Three small belt drives in a robot arm each need a plate that carries the motor and lets the belt be tightened. Datum: motor axis, x along the belt.

- Motor: 60 mm square flange, pilot 50 × 3 high, four holes for M5 on a 70 circle at 45°. Its screws come from the motor's side.
- Support: flat, with M5 threads at x ±12, y ±38. On two drives the motor hangs through a window in it, 63 wide across the belt; on the third the support lies on the plate's belt side, and the screws come from the motor's side.
- Travel: 2 mm each way along x.
- The belt's near edge runs 14.5 above the motor's flange face, within 26 of the x axis.
- Tightest place: a pocket 90 wide, whose round end of radius 45 is centred at x = −7.6.
- Belt pull under 70 N from torque, plus pretension; motor up to 1.7 kg.
- Robots per year: 400, so 1,200 plates.

One flat plate serves all three drives, so it is shaped for the tightest pocket. A plain 62 × 87 rectangle would have its corners about 50 from the centre of the round end, where 45 is free. The outline therefore narrows to ears round the slots. If the plate were 88 across, with ears of radius 6, an ear would reach 44.9 with the motor drawn right back. That leaves only 0.1 to the wall, less than the laser and the milling of the pocket may be off: if they take 0.3 together, the ears touch 1 mm before the end of the travel. So the plate is 87 across, with ears of radius 5.5. An ear then reaches 44.4, and the 0.6 left to the wall is twice those 0.3.

Four slots 5.5 wide give the 4 mm of travel. A 50.3 hole centres the motor on its pilot. The motor's screws come from behind, so the plate itself is tapped M5.

Thickness is 5: one thread diameter in steel, enough for a belt pull of some 70 N, and more than the 3 mm pilot. Where the screws come from the belt's side, an M5 head ends at 10, below the belt.

Laser cutting S235 gives outline, slots and hole in one pass with no tool. The four threads are drilled and tapped in a jig, and zinc keeps off rust.

The model, in CadQuery:

```python
"""Motor plate."""

import math
import cadquery as cq

MOTOR_60_PILOT, MOTOR_60_CIRCLE, MOTOR_60_SCREW = 50, 70, 5
PLATE, PLATE_SCREWS, PLATE_SLIDE = (62, 87, 5), (12, 38), 4  # motor plate: along the belt, across, thick
CLEARANCE = {2: 2.4, 3: 3.4, 4: 4.5, 5: 5.5, 6: 6.6, 8: 9, 10: 11}


def polar(radius, angle, centre=(0, 0)):
    return centre[0] + radius * math.cos(math.radians(angle)), centre[1] + radius * math.sin(math.radians(angle))


def ring(count, circle, centre=(0, 0)):
    """A bolt circle that straddles the axes."""
    return [polar(circle / 2, (k + 0.5) * 360 / count, centre) for k in range(count)]


def hull(*circles):
    """The outline of a band round the circles (x, y, r), counterclockwise."""
    normals = []
    for (x0, y0, r0), (x1, y1, r1) in zip(circles, circles[1:] + circles[:1]):
        normals.append(math.degrees(math.atan2(y1 - y0, x1 - x0) - math.acos((r0 - r1) / math.hypot(x1 - x0, y1 - y0))))
    outline = cq.Workplane("XY")
    for k, (x, y, r) in enumerate(circles):
        start, end = normals[k - 1], normals[k]
        first, middle, last = (polar(r, start + (end - start) % 360 * f, (x, y)) for f in (0, 0.5, 1))
        outline = outline.lineTo(*first) if k else outline.moveTo(*first)
        outline = outline.threePointArc(middle, last)
    return outline.close()


def plate_screws(x):
    return [(x + a * PLATE_SCREWS[0], b * PLATE_SCREWS[1]) for a in (-1, 1) for b in (-1, 1)]


MOTOR_PLATE_TAPS = ring(4, MOTOR_60_CIRCLE)


def make_motor_plate():
    """Its slots let the motor slide along X to tighten the belt."""
    (a, _), (x, y), slide = MOTOR_PLATE_TAPS[0], PLATE_SCREWS, PLATE_SLIDE / 2
    lobe, ear = PLATE[0] / 2 - a, PLATE[1] / 2 - y
    outline = hull((a, a, lobe), (x + slide, y, ear), (-x - slide, y, ear), (-a, a, lobe), (-a, -a, lobe), (-x - slide, -y, ear), (x + slide, -y, ear), (a, -a, lobe))
    return (
        outline.extrude(PLATE[2])
        .faces(">Z").workplane(origin=(0, 0, 0))
        .hole(MOTOR_60_PILOT + 0.3)
        .pushPoints(MOTOR_PLATE_TAPS).hole(MOTOR_60_SCREW)
        .pushPoints(plate_screws(0)).slot2D(PLATE_SLIDE + CLEARANCE[5], CLEARANCE[5]).cutThruAll()
    )


result = make_motor_plate()
```
